This flange closes the top of a cryopump's neck and carries its helium drive. Depths are from its top face. A neck tube, 73 mm outside and 69 bore, is welded on with its end at 19; a cylinder mouth of 42 outside is welded in with its end at 8.5, and the cylinder's collar bears from below at 17. A valve stem's flange, 60 across and 7.04 thick, sits in the top and must be clamped by a 110 mm round head, whose eight M6 bolts lie on a 98 circle, 15° either side of each diagonal, and reach 9.8 deep. Gas from the 39.6 mm cylinder mouth must reach a 5 mm hole in the stem's flange at radius 22.5. Helium reaches 27.6 bar, there is vacuum below, and 300 are needed yearly.

Two thin tubes are welded to a thick plate, so the part is 304L like ordinary vacuum tube, turned from a disc cut from 25 mm plate. The plate section is 12.7 mm thick, giving the bolts their full 9.8 mm of thread. Its sides are milled to 97 mm square, which leaves metal round the bolt pairs near the corners, and the corners are turned to 133.

A 68.9 mm spigot enters the neck by 3 mm. Round the cylinder's mouth a groove leaves a lip about 1.5 mm thick, so the weld does not lose its heat to the plate.

The stem's seat is 60 mm wide and 7 deep. The stem's flange stands 0.04 mm proud, so the head clamps it. Below the seat a gallery 49 mm wide and 1.5 high leads gas outward to the hole at radius 22.5. Two grooves 1.5 mm deep, one under the stem and one under the head, squeeze 2 mm O-rings by about a quarter.

The part in build123d (millimetres):

```python
"""Warm flange."""

from math import cos, radians, sin
from build123d import *

EDGE_BREAK = 0.4
NECK_D, NECK_BORE, NECK_TOP = 73, 69, 341
WELD_LIP, WELD_GROOVE = 1.5, 2  # a groove leaves a lip as thin as the tube welded to it
WARM_W, WARM_D, WARM_T, WARM_SPIGOT = 97, 133, 12.7, 3
BASE_Z = 360
BOLT_PCD = 98
STEM_FLANGE_D = 60
STEM_FLANGE_T = 7
GALLERY_D = 49
GALLERY_H = 1.5
GLAND_W, GLAND_H = 2.65, 1.5  # groove for a cord of 2
STEM_SEAL, BASE_SEAL = 52, 80  # bores of the warm flange's O-rings
MOUTH_D = 42
COLLAR_Z = NECK_TOP + 2


def polar(r, angle):
    return r * cos(radians(angle)), r * sin(radians(angle))


BOLTS = [polar(BOLT_PCD / 2, corner + side) for corner in (45, 135, 225, 315) for side in (-15, 15)]


def steps(z, *rows):
    """Corners (diameter, z) of a turned outline that starts at z. A row: diameter, z of its end, chamfer at its start, at its end."""
    corners = []
    for d, end, *chamfers in rows:
        first, last = chamfers or (0, 0)
        corners += [(d - 2 * first, z)] * bool(first) + [(d, z + abs(first)), (d, end - abs(last))] + [(d - 2 * last, end)] * bool(last)
        z = end
    return corners


def bush(d, bore, length):
    return {"outside": steps(0, (d, length)), "inside": steps(0, (bore, length))}


WARM_FLANGE = {
    "outside": steps(NECK_TOP - BASE_Z - WARM_SPIGOT, (NECK_BORE - 0.1, NECK_TOP - BASE_Z), (NECK_D, -WARM_T, 0.8, 0), (WARM_D, 0, EDGE_BREAK, EDGE_BREAK)),
    "inside": steps(NECK_TOP - BASE_Z - WARM_SPIGOT, (NECK_BORE - 3, COLLAR_Z - BASE_Z), (MOUTH_D + 0.1, -STEM_FLANGE_T - GALLERY_H), (GALLERY_D, -STEM_FLANGE_T), (STEM_FLANGE_D, 0, 0, -0.5))}
DOWN = (Align.CENTER, Align.CENTER, Align.MAX)


def turned(outside, inside, grooves=(), recesses=()):
    with BuildPart() as piece:
        with BuildSketch(Plane.XZ):
            Polygon(*[(d / 2, z) for d, z in outside + inside[::-1]], align=None)
            for cuts, side in ((grooves, Align.MIN), (recesses, Align.MAX)):
                for d, z, width in cuts:
                    with Locations((d / 2, z)):
                        Rectangle(d / 2, width, align=(side, Align.CENTER), mode=Mode.SUBTRACT)
        revolve(axis=Axis.Z)
    return piece.part


def holes(plane, places, d, depth):
    """Holes into the piece in hand, from a plane that looks out of it."""
    with Locations(*[plane.location * Pos(*place) for place in places]):
        Cylinder(d / 2, depth, align=DOWN, mode=Mode.SUBTRACT)


def level(z):
    return Plane.XY.offset(z)


def ring_groove(bore, width, top, depth):
    add(Pos(0, 0, top - depth) * turned(**bush(bore + 2 * width, bore, depth)), mode=Mode.SUBTRACT)


WARM_GROOVES = [(MOUTH_D + 2 * WELD_LIP, WELD_GROOVE, -STEM_FLANGE_T - GALLERY_H, WELD_LIP),
                (STEM_SEAL - 1.2, GLAND_W, -STEM_FLANGE_T, GLAND_H), (BASE_SEAL - 1.2, GLAND_W, 0, GLAND_H)]

with BuildPart() as flange:
    Box(WARM_W, WARM_W, WARM_T, align=DOWN)
    chamfer(flange.edges().filter_by(Plane.XY), EDGE_BREAK)
    Cylinder(NECK_D / 2, BASE_Z - NECK_TOP + WARM_SPIGOT, align=DOWN)
    add(turned(**WARM_FLANGE), mode=Mode.INTERSECT)
    for groove in WARM_GROOVES:
        ring_groove(*groove)
    holes(level(0), BOLTS, 6, WARM_T)

result = flange.part
```
